- Job: lines a fast hollow shaft, so that the leads inside never touch it.
- Datum: the front face of the forearm's adaptor, on the shaft's axis.
- Adaptor: bore Ø27, 17.5 mm deep; three M3 threads on Ø39. The sleeve turns with it, ±180°.
- Shaft: bore Ø29, from 32 to 114 mm behind the datum, at up to 2080 rpm.
- Inside: four leads, two of Ø6 and two of Ø5. During assembly a plug of 13 × 10 mm passes beside three of them.
- Load: the weight and twist of the leads. Some grease about.
- Quantity: 300 a year.

The sleeve has to fit between a plug on its way through and a shaft bore of Ø29. I make it Ø22 inside and Ø26.9 outside. That leaves a wall of 2.45 mm, and 1.05 mm of air to the spinning shaft.

It is held only at the front and reaches 97.5 mm beyond the adaptor, so it must start out square. A Ø48 flange, 3 mm thick, is pulled flat onto the adaptor by the three M3 screws. At 115 mm it ends 1 mm past the shaft, so no lead can lie on the turning edge. Both mouths are chamfered by 1 mm, because the leads twist there.

Acetal is smooth on cable jackets. If the sleeve ever touches the shaft, at about 3 m/s, it rubs without seizing. All of it is round but for the screw holes, so it is turned from rod.

The part in FreeCAD (millimetres):

```python
"""J4 cable sleeve. It keeps the leads off the reducer's fast hollow shaft."""

import math
import FreeCAD as App
import Part
from FreeCAD import Vector

LEAD = 0.5  # lead-in of bores and spigots
CLEARANCE = {3: 3.4, 4: 4.5, 5: 5.5, 6: 6.6, 8: 9, 10: 11}
TUBE_ROOT = -173
SLEEVE_D, SLEEVE_BORE, SLEEVE_FLANGE, SLEEVE_PCD, SLEEVE_END = 27, 22, (48, 3), 39, -62


def polar(r, angle, centre=(0, 0)):
    return centre[0] + r * math.cos(math.radians(angle)), centre[1] + r * math.sin(math.radians(angle))


def ring_of(pcd, count, start=0):
    return [polar(pcd / 2, start + 360 * k / count) for k in range(count)]


def turned(section):
    """The section (radius, height) turned about the Z axis."""
    points = [Vector(r, 0, z) for r, z in section]
    face = Part.Face(Part.makePolygon(points + points[:1]))
    return face.revolve(Vector(0, 0, 0), Vector(0, 0, 1), 360)


SLEEVE_SPOTS = ring_of(SLEEVE_PCD, 3, 90)
SLEEVE_L = SLEEVE_END - TUBE_ROOT + 4
SLEEVE_SECTION = [
    (SLEEVE_BORE / 2, -SLEEVE_L + 1),
    (SLEEVE_BORE / 2 + 1, -SLEEVE_L),
    (SLEEVE_D / 2 - 0.05 - LEAD, -SLEEVE_L),
    (SLEEVE_D / 2 - 0.05, -SLEEVE_L + LEAD),
    (SLEEVE_D / 2 - 0.05, 0),
    (SLEEVE_FLANGE[0] / 2, 0),
    (SLEEVE_FLANGE[0] / 2, SLEEVE_FLANGE[1] - LEAD),
    (SLEEVE_FLANGE[0] / 2 - LEAD, SLEEVE_FLANGE[1]),
    (SLEEVE_BORE / 2 + 1, SLEEVE_FLANGE[1]),
    (SLEEVE_BORE / 2, SLEEVE_FLANGE[1] - 1),
]
SLEEVE_HOLES = [Part.makeCylinder(CLEARANCE[3] / 2, SLEEVE_FLANGE[1] + 2, Vector(x, y, -1)) for x, y in SLEEVE_SPOTS]

result = turned(SLEEVE_SECTION).cut(SLEEVE_HOLES)
Part.show(result)
```
